- **What it does:** connects an ion pump to a CF100 chamber port and seals on a copper gasket. The 32.5 kg pump can hang from it.
- **Chamber port:** 152 mm across, 20 mm thick, with 16 holes for M8 on a 130.3 mm circle.
- **Bolts:** M8 x 50 from the chamber side. Washer and nut together are 8.4 mm high, and the washer is 16 mm across. They must fit behind every hole.
- **Gasket:** 120.45 mm outside, 101.8 mm inside, 2 mm thick. The knife edge stands on 115.3 mm, 0.65 mm below the seal face, with a 20° outer flank. Closed, the seal faces are 0.1 mm apart.
- **Neck:** 304L tube, 106 mm outside and 102 mm inside at its end, entering 10 mm from the back. The joint is made from the vacuum side.
- **High-voltage port:** an 18 mm tube out of the neck's side, with a 20 mm collar between 68 and 76 mm from the flange's axis. The port's own axis is 16 mm below the flange's back, midway between two holes.
- **Gas opening:** 100 mm.
- **Leak test:** helium must reach the gasket's rim from outside.
- **Conditions:** ultra-high vacuum, bakes at 300 °C.
- **Workshop:** the lathe has no face-grooving tool; a mill is available.
- **Yearly need:** 300.

The seal face has to match CF100, so the free choices are at the back and in how the knife edge is cut. I turn the flange from 304L, which welds to the neck, then drill and mill it.

At 20 mm thick, the two flanges and the 0.1 mm gap take 40.1 mm of a 50 mm bolt. The remaining 9.9 mm holds the washer and nut. The 16 holes are 8.4 mm and plain, because the nuts go behind. A 2 mm chamfer on the rear rim still leaves a flat out to 74 mm radius, and the washers reach 73.2 mm. The two nuts beside the high-voltage port sit 12.7 mm to the side of its axis, and their corners clear its collar by only about 0.1 mm. Straight above the port a nut would have just 6 mm, so the flange must be turned with the port midway between two holes before it is welded.

The gasket lies in a 120.6 mm recess. The sloping flank drives the copper outwards against the recess wall. That flank is milled in a spiral, with a 0.5 mm radius at its root.

The rear socket is 106.2 mm across and 10 mm deep. It centres the neck, and its floor meets the 100 mm bore where a torch can reach from inside. Two grooves, 3 mm wide and 1 mm deep, run between bolt holes from the rim to the recess and let helium in.

The part in build123d (millimetres):

```python
"""Inlet flange."""

from math import radians, tan
from build123d import *

PLAY = 0.2
CLEAR = {3: 3.4, 4: 4.5, 6: 6.6, 8: 8.4}
CF_D, CF_T, CF_BORE, CF_CIRCLE, CF_HOLES = 152, 20, 100, 130.3, 16
CF_RECESS, CF_KNIFE, CF_TIP, CF_FLOOR, CF_FLANK = 120.6, 115.3, 0.65, 1.2, 20
CF_SLOPE = tan(radians(CF_FLANK))
CF_ROOT = CF_TIP + (CF_RECESS - CF_KNIFE) / 2 * CF_SLOPE
CF_FOOT = CF_KNIFE - 2 * (CF_FLOOR - CF_TIP) * CF_SLOPE
CF_ROOT_R = 0.5  # the outer flank is milled in a spiral, as the lathe has no face-grooving tool
LEAK_W, LEAK_DEPTH, LEAK_ANGLE = 3, 1, -22.5
FLANGE_CHAMFER = 2
NECK_SPIGOT = 106
NECK_SOCKET = 10
CF_PLACES = PolarLocations(CF_CIRCLE / 2, CF_HOLES, 180 / CF_HOLES).locations
LEAK_PLACES = PolarLocations(CF_D / 2, 2, LEAK_ANGLE).locations
ABOVE = (Align.CENTER, Align.CENTER, Align.MIN)


def cf_recess():
    """The room of the gasket and its knife edge, under a seal face at z = 0."""
    with BuildPart() as part:
        with BuildSketch(Plane.XZ) as section:
            Polygon((0, 0), (0, -CF_FLOOR), (CF_FOOT / 2, -CF_FLOOR), (CF_KNIFE / 2, -CF_TIP),
                    (CF_RECESS / 2, -CF_ROOT), (CF_RECESS / 2, 0), align=None)
            fillet(section.vertices().sort_by(Axis.Y)[0], CF_ROOT_R)
        revolve()
    return part.part


with BuildPart() as part:
    Cylinder(CF_D / 2, CF_T, align=ABOVE)
    chamfer(part.edges().sort_by(Axis.Z)[0], FLANGE_CHAMFER)
    Hole(CF_BORE / 2)
    Hole((NECK_SPIGOT + PLAY) / 2, NECK_SOCKET)
    with Locations((0, 0, CF_T)):
        add(cf_recess(), mode=Mode.SUBTRACT)
    with Locations(CF_PLACES):
        Hole(CLEAR[8] / 2)
    with BuildSketch(Plane.XY.offset(CF_T)), Locations(LEAK_PLACES):  # leak-test grooves
        SlotCenterToCenter(CF_D - CF_RECESS, LEAK_W)
    extrude(amount=-LEAK_DEPTH, mode=Mode.SUBTRACT)

result = part.part
```
